Design the piece that holds the head-turning servo inside a cardboard torso and steadies the neck above it. Heights are from the torso's top, on the neck's axis.

The servo's output is on the axis. Its ears are 2.5 mm thick with their undersides at -50.9 mm, and have 2 mm holes 8.9 mm to the left and 18.9 mm to the right. Its case is 22.3 x 11.8 mm and its spline is centred at -38.8 mm.

A 25 mm pipe rises from -40 mm and turns 60° each way. A horn glued into its foot is screwed to the spline from above, and the servo that nods the head sits in the pipe over that screw. Wires leave the back of its foot, up to -22 mm, and need free room there.

You can fix to the chest, whose inner face is 29.8 mm ahead of the axis, and to the underside of the top at -6 mm. That ply is 1.2 mm thick with a 32.4 mm hole.

The worst load is 1 N sideways on the head, 213 mm above the datum. The servo must be replaceable. Thirty a year.

A servo shaft shouldn't carry the head's side load alone, so the mount puts a second bearing in line with it. The collar's middle is about 31 mm above the spline's, and 1 N on the head becomes 8 N at the collar and 7 N at the spline.

The bore is 25.5 mm, which gives the pipe 0.25 mm a side. A tapered spigot, 1.2 mm high, centres the collar in the top's inner ply.

Two beams, 5 mm wide and 6 mm high, take the ears from above. Screws go in from below into 1.6 mm holes, so the servo drops out downward once the nodding servo and then the horn's screw are out of the pipe. A web stops its flank.

PLA, filament printed, suits 30 a year. It prints lying on the broad face that is glued to the chest. The bore then lies on its side, so it has a 45° roof, cut off flat near the top. The 1.6 mm side walls end 10 mm ahead of the axis and leave the wires free. The wall on the chest has a window.

The model, in CadQuery:

```python
"""Turn mount. The chest is at -y and the robot's own left, as in the brief, at +x; the names left and right are as seen from the front."""

import math

import cadquery as cq

BOARD = 1.2
TORSO_D = 62
ROLL = 5 * BOARD  # thickness of a rolled double wall
CHEST_IN = -TORSO_D / 2 + BOARD  # y of the chest's inner face
SERVO_L, SERVO_W = 22.3, 11.8
SERVO_UP = 6.4
SERVO_NOSE = 6.15  # from the output's axis to the nearer end
SERVO_MID = SERVO_NOSE - SERVO_L / 2
EAR_T = 2.5
EAR_PITCH = 27.8
COLLAR_H = 4
COLLAR_TOP = SERVO_UP + COLLAR_H
SERVO_WINDOW = (SERVO_L + 0.5, SERVO_W + 0.5)
HORN_LOW = COLLAR_TOP + 0.5
EAR_X = (SERVO_MID - EAR_PITCH / 2, SERVO_MID + EAR_PITCH / 2)
EAR_SCREW_L = 8
EAR_PILOT = 1.6
EAR_POST = 5
PIPE_D = 25
PIPE_DOWN = 40
TURN_EAR_Z = -PIPE_DOWN - HORN_LOW
WALL = 1.6
BUSH_OD = 32
BUSH_BORE = PIPE_D + 0.5
BUSH_T = 5
MOUNT_WEB_TO = -10  # y at which the turn mount's sides end, clear of the leads

seat, top = TURN_EAR_Z + EAR_T, -ROLL
left, right, bore = EAR_X[0] - EAR_POST / 2, BUSH_OD / 2, BUSH_BORE / 2
post = EAR_SCREW_L - EAR_T + 0.5
ears = [(x, 0) for x in EAR_X]

# wall on the chest, and sides
mount = (
    cq.Workplane("XY", origin=(left, CHEST_IN, seat))
    .box(right - left, MOUNT_WEB_TO - CHEST_IN, top - seat, centered=False)
    .cut(
        cq.Workplane("XY", origin=(left + WALL, CHEST_IN + WALL, seat))
        .box(right - left - 2 * WALL, TORSO_D, top - seat, centered=False)
    )
)
window = (
    cq.Workplane("XZ", origin=((left + right) / 2, CHEST_IN, (seat + top) / 2))
    .rect(right - left - 2 * EAR_POST - 2 * WALL, top - seat - 2 * post - 4 * WALL)
    .extrude(-WALL)
    .edges("|Y")
    .fillet(4)
)
mount = mount.cut(window)

# seat: two beams for the ears, and a web that stops the servo's flank
beams = (
    cq.Workplane("XY", origin=(0, CHEST_IN, seat))
    .pushPoints(ears)
    .box(EAR_POST, EAR_POST - CHEST_IN, post, centered=(True, False, False))
)
web = (
    cq.Workplane("XY", origin=(left, CHEST_IN, seat))
    .box(right - left, -SERVO_WINDOW[1] / 2 - CHEST_IN, WALL, centered=False)
)
mount = mount.union(beams).union(web)
mount = (
    mount.copyWorkplane(cq.Workplane(cq.Plane((0, 0, seat), (1, 0, 0), (0, 0, -1))))
    .pushPoints(ears)
    .cskHole(EAR_PILOT, EAR_PILOT + 0.6, 90, depth=post)
)

# collar, with a spigot for the inner ply
collar = (
    cq.Workplane("XY", origin=(0, 0, top))
    .polyline([(left, CHEST_IN), (right, CHEST_IN), (right, 0), (-right, 0), (left, MOUNT_WEB_TO)])
    .close()
    .extrude(-BUSH_T)
    .union(cq.Workplane("XY", origin=(0, 0, top)).circle(right).extrude(-BUSH_T))
)
spigot = cq.Workplane(obj=cq.Solid.makeCone(right, right - BOARD / 2, BOARD, pnt=cq.Vector(0, 0, top)))
mount = mount.union(collar).union(spigot)

# its bore is printed lying, with a roof of 45 degrees
spring = bore / math.sqrt(2)
roof = bore + 0.3
flat = 2 * spring - roof  # half the width of the roof's flat top
mount = mount.cut(
    cq.Workplane("XY", origin=(0, 0, top + BOARD))
    .moveTo(spring, spring)
    .lineTo(flat, roof)
    .lineTo(-flat, roof)
    .lineTo(-spring, spring)
    .threePointArc((0, -bore), (spring, spring))
    .close()
    .extrude(-BUSH_T - BOARD)
)
rim = mount.faces(">Z").val().innerWires()[0].Edges()
mount = mount.newObject(rim).chamfer(0.4)

result = mount
```
